Please design the lid of a bearing hub that also holds a rotary air head. The hub turns; a fixed spindle nose, 19.7 mm across, comes up through the middle. The air head must stay centred on that nose within 0.05 mm, or its O-rings wear.

Heights are from the hub's top face. The hub is 108 mm outside, with an 89.98 mm bore (90 M7, so 89.965 to 90.000 mm) and four M4 threads, 10 mm deep, on a 98 mm circle. A 3 mm hole in its side lets out air that leaks past the O-rings. Inside, a 70 mm shaft nut ends at −5 mm and the spindle's thread at −3 mm. The air head has an M36 × 1.5 shank, 13 mm long, with a 37.96 mm pilot, 3.5 mm long, directly under its 42 mm shoulder. That shoulder must sit between 12 and 15 mm up.

Air at up to 8 bar pushes the head up with about 250 N. Wash water falls on it. 60 a year.

Centring runs through two close fits. A spigot of 89.95 to 89.96 mm enters the hub's bore by 7 mm, and a counterbore of 37.98 to 37.99 mm takes the head's pilot. In a hub bore at its limit of 90.00 mm, the play all round is 0.025 + 0.015 = 0.04 mm at worst, which leaves 0.01 mm for the pilot's own tolerance and for run-out. A spigot of 89.94 mm and a counterbore of 38 mm would make it 0.05 mm there, with nothing left for the turning of the cap. To keep the run-out small, the counterbore is back-bored from the spigot's side in the same clamping. The model has the middle of each pair of limits, 89.955 and 37.985 mm. The M36 × 1.5 thread below the pilot only clamps.

The cap is 13 mm high, so the head's shank ends level with the hub's face, 3 mm above the spindle's thread. A 78 mm recess in the spigot clears the shaft nut.

It is turned from S235, bored and threaded, and then painted on its top and outside alone. The spigot, the face that meets the hub, the counterbore, the thread and the seat of the head's shoulder are masked, since a coat of paint, 0.05 mm or more, is thicker than the play. Its outside matches the hub's 108 mm. Four M4 screws share the 250 N, about 63 N each; their heads sit in 7.5 mm counterbores 4.5 mm deep.

Left dry, the joints would let wash water creep past the screws, under the cap and down the head's thread to the bearing. So the cap is fitted with a thin coat of liquid gasket over the whole of the hub's face, which rings the bore and each screw hole; a bead between them would have less than 2 mm of room. A thin bead under the head's shoulder keeps water from the thread. Air that leaks past the O-rings still leaves by the hub's 3 mm hole.

The model, in build123d:

```python
"""Hub cap."""

import math
from build123d import *

CLEAR = {3: 3.4, 4: 4.5, 5: 5.5, 6: 6.6, 8: 9, 10: 11, 12: 13.5, 16: 17.5, 20: 22}  # ISO 273 medium
SLIP = 0.02  # g6 shafts and M7 bores lie so much under size


def around(r, count, start=0.0):
    return [(r * math.cos(a), r * math.sin(a)) for a in (math.radians(start + 360 * k / count) for k in range(count))]


BEARING_30210 = (50, 90, 21.75, 20, 17, 1.5, 9.4, 20, 16, 14.12, -127.99, 143.47)
HUB_D = 108
HUB_SEAT = BEARING_30210[1] - SLIP
# spigot 89.95 to 89.96 and counterbore 37.98 to 37.99, turned in one clamping; drawn at the middle of their limits
CAP_H, CAP_SPIGOT, CAP_SPIGOT_D, CAP_RECESS_D, CAP_PILOT_D, CAP_PILOT = 13, 7, HUB_SEAT - 0.025, 78, 37.985, 5
CAP_SCREWS = around(49, 4, 45)
CAP_BORE_D = 7.5
CAP_BORE_DEPTH = 4.5
AIR_HEAD_THREAD = 36
CAP_OUTSIDE = [(CAP_SPIGOT_D / 2 - 0.5, -CAP_SPIGOT), (CAP_SPIGOT_D / 2, 0.5 - CAP_SPIGOT), (CAP_SPIGOT_D / 2, 0), (HUB_D / 2, 0), (HUB_D / 2, CAP_H - 0.5), (HUB_D / 2 - 0.5, CAP_H)]
CAP_INSIDE = [(CAP_RECESS_D / 2, -CAP_SPIGOT), (CAP_RECESS_D / 2, 0), (AIR_HEAD_THREAD / 2, 0), (AIR_HEAD_THREAD / 2, CAP_H - CAP_PILOT), (CAP_PILOT_D / 2, CAP_H - CAP_PILOT),
              (CAP_PILOT_D / 2, CAP_H - 0.4), (CAP_PILOT_D / 2 + 0.4, CAP_H)]


def half_section(outside, inside=None):
    """The section of a turned piece, from (radius, z) points with z rising; a third number rounds that corner."""
    corners = [*outside, *(inside or [(0, outside[0][1]), (0, outside[-1][1])])[::-1]]
    with BuildSketch(Plane.XZ) as section:
        Polygon(*[p[:2] for p in corners], align=None)
        for r, z, radius in (p for p in corners if len(p) > 2):
            fillet(section.vertices().sort_by_distance((r, z))[0], radius)
    return section.sketch


with BuildPart() as cap:
    revolve(half_section(CAP_OUTSIDE, CAP_INSIDE), Axis.Z)
    with Locations(*[(*p, CAP_H) for p in CAP_SCREWS]):
        CounterBoreHole(CLEAR[4] / 2, CAP_BORE_D / 2, CAP_BORE_DEPTH)

result = cap.part
```
